Please close the mouth of an air bag. The bag is a chloroprene bellows, moulded round a core that leaves through an opening in its top face. That face is flat, 100 x 144 mm with 30 mm corners, and its outer edge is rounded by 1.5. The opening is centred in it, 69.8 x 113.8 with corners of 14.9.

A hard plastic floor lies 1 mm above the face and backs your part everywhere while the bag is flat. As the bag opens, its face rolls off the floor, at most to about 13 mm in from the edge. The opening stays backed, so your part needs to seal rather than to carry pressure. The bag works at 10 kPa and is tested at 15. It flexes with every stretch, in a warm and sometimes damp place. One goes into each of 3,000 trainers a year.

The floor above takes the pressure, so a plain sheet that fills the 1 mm gap is enough. I use the bag's own rubber, chloroprene: it bonds well to itself and stretches with the bag.

The outline is 90 x 134 mm with 25 mm corners. That overlaps the opening by 10 mm all round, a wide band for the adhesive and for small errors in placing. It also stops 5 mm inside the bag's outline, so its edge stays on the flat and off the rounded rim, where a bond would start to peel. As the bag opens, the outer 8 mm or so of the lid bends with the face, so the adhesive must stay flexible: a chloroprene contact cement.

It has no holes, since the air comes in elsewhere. Being flat, it is die-cut from sheet and needs no mould. Airtightness at 15 kPa is checked on the bonded bag, with a flat plate held on the lid in the floor's place: without it, about 116 N over the opening would bulge the sheet and pull at its bond.

CAD program (FreeCAD, mm):

```python
"""Bag lid. The bag's top face lies at z = 10, and the middle of its opening at x = 0, y = -34."""

import FreeCAD as App
import Part
from FreeCAD import Vector

CRADLE_Z = 11
BAG_B = 100
BAG_Y = (-106, 38)
BAG_R = 30
BAG_FOLD = 14
BAG_LID_T = 1

BAG_TOP = CRADLE_Z - BAG_LID_T

less = BAG_FOLD - 9
lid = Part.makeBox(
    BAG_B - 2 * less,
    BAG_Y[1] - BAG_Y[0] - 2 * less,
    BAG_LID_T,
    Vector(less - BAG_B / 2, BAG_Y[0] + less, BAG_TOP),
)
corners = [e for e in lid.Edges if e.BoundBox.ZLength > BAG_LID_T / 2]
lid = lid.makeFillet(BAG_R - less, corners)

result = lid
Part.show(result)
```
